The lead to a robot hand's gripper motor keeps wanting to fall between the fingers. I'd like a small guide that leads it round them.

Datum: the wrist axis on the palm plate's rear face, with y square to the plane in which the fingers swing. Two M3 screws come through the palm there at x = -20, y = ±6. A round flange, 26 mm in diameter, sits on the same face, centred on the axis. The palm's edge is at x = -33. In front of the palm the fingers swing out to x = -60 and, with their screw heads, fill y = -22.7 to 22.7. The lead is 3 mm thick, arrives from behind on the -x side, and must cross to the motor above y = 22.7. Someone may snag it with 20 N. The hand turns past the chest, so stay within 90 mm of the axis. One a year.

A flat plate behind the palm is enough. I laser-cut it from 2 mm 5052-H32, tumble it and paint it. The tumbling matters most: the lead rubs on the edge of its hole.

The plate starts at x = -14.5, which clears the 13 mm radius of the flange by 1.5 mm, and takes the two screws in 3.4 mm holes. It then fans out past the palm's edge. The eye is 10 mm wide at (-46, 29): outside the palm, so the lead passes beside it, and high enough to send the lead over the fingers. Its lower edge, on which the lead can lie, is at y = 24, 1.3 mm above their screw heads' tops. With the eye at y = 17 the plate would be smaller, but that edge would be at y = 12, 10.7 mm short of the tops, and the lead could still fall between the fingers. The two upper corners, at (-36, 42) and (-64, 39), leave almost 7 mm of metal above the eye. It is large enough to let a small connector or a bend through.

If the lead is snagged backward, 20 N acts 26 mm from the screws. The plate has about 26 mm of metal left there, so it sees 30 MPa in bending and 17 MPa in twist, far below its yield of 160 MPa, and springs back. The outline runs on to x = -71 and stays within 75 mm of the axis.

The part in CadQuery (millimetres):

```python
"""Cable flag."""

import cadquery as cq

FINGER_X = 20
TAIL_HOLES = 12
CLEAR = {2: 2.4, 2.5: 2.9, 3: 3.4, 4: 4.5, 5: 5.5, 6: 6.6, 8: 9}


def span(size, middle=0):
    return middle - size / 2, middle + size / 2


FLAG_T, FLAG_EYE = 2, (-46, 29)  # the eye's lower edge lies above the heads of the fingers' screws


def make_cable_flag():
    """Holds the claw's lead clear of the fingers. Its front face, z = 2, lies on the palm's rear face."""
    return (
        cq.Workplane("XY")
        .polyline([(-14.5, -12), (-14.5, 12), (-36, 42), (-64, 39), (-71, -24)])
        .close()
        .extrude(FLAG_T)
        .edges("|Z")
        .fillet(2)
        .copyWorkplane(cq.Workplane("XY"))
        .pushPoints([FLAG_EYE])
        .circle(10 / 2)
        .cutBlind(FLAG_T)
        .copyWorkplane(cq.Workplane("XY"))
        .pushPoints([(-FINGER_X, y) for y in span(TAIL_HOLES)])
        .circle(CLEAR[3] / 2)
        .cutBlind(FLAG_T)
    )


result = make_cable_flag()
```
